- Job: one of two pivots for the steel lid of an electrical box, fitted from outside and replaceable.
- It passes first through the lid's skirt, 1.2 thick, then a 0.5 gap, then a fixed ear, 2.5 thick. Both holes are 4.2.
- It carries about 20 N across its axis while the lid swings by hand, a few times a year.
- Outside, it may stand no more than 2 proud of the skirt. Inside, 5 is free beyond the ear.
- It must not work loose, and must come out with hand tools.
- Indoor industrial air. 8,000 a year.

A plain headed pin, held by a clip, comes out with a screwdriver, and a rivet would not. At 8,000 a year it is cold headed from C10C wire in one blow, then the groove is rolled and the pin zinc plated.

The shank is 4 across, 0.2 under the holes. Shear from 20 N is under 2 MPa, so handling and wear set the size. The head is 7 across and only 1.2 high, with a rounded rim.

The groove starts 4.5 under the head: 4.2 for skirt, gap and ear, plus 0.3 of play so the lid swings freely. It is 0.65 wide and 3.2 across for a standard E-clip. The shank ends at 7, which leaves 1.85 of full metal behind the clip.

The part in CadQuery (millimetres):

```python
"""Hinge pin."""

import cadquery as cq

PLATE = 2.5
LID_W = 205
PIVOT_D = 4
EAR_X = 100.8
GROOVE_Z, GROOVE_W, GROOVE_D, PIN_L, PIN_HEAD = LID_W / 2 - EAR_X + PLATE + 0.3, 0.65, 3.2, 7, (7, 1.2)  # hinge pin

groove = (
    cq.Workplane("XY", origin=(0, 0, -GROOVE_Z))
    .circle(PIVOT_D)
    .circle(GROOVE_D / 2)
    .extrude(-GROOVE_W)
)

pin = (
    cq.Workplane("XY")
    .circle(PIN_HEAD[0] / 2)
    .extrude(PIN_HEAD[1])
    .union(cq.Workplane("XY").circle(PIVOT_D / 2).extrude(-PIN_L))
    .faces(">Z")
    .edges()
    .fillet(0.4)
    .cut(groove)
)

result = pin
```
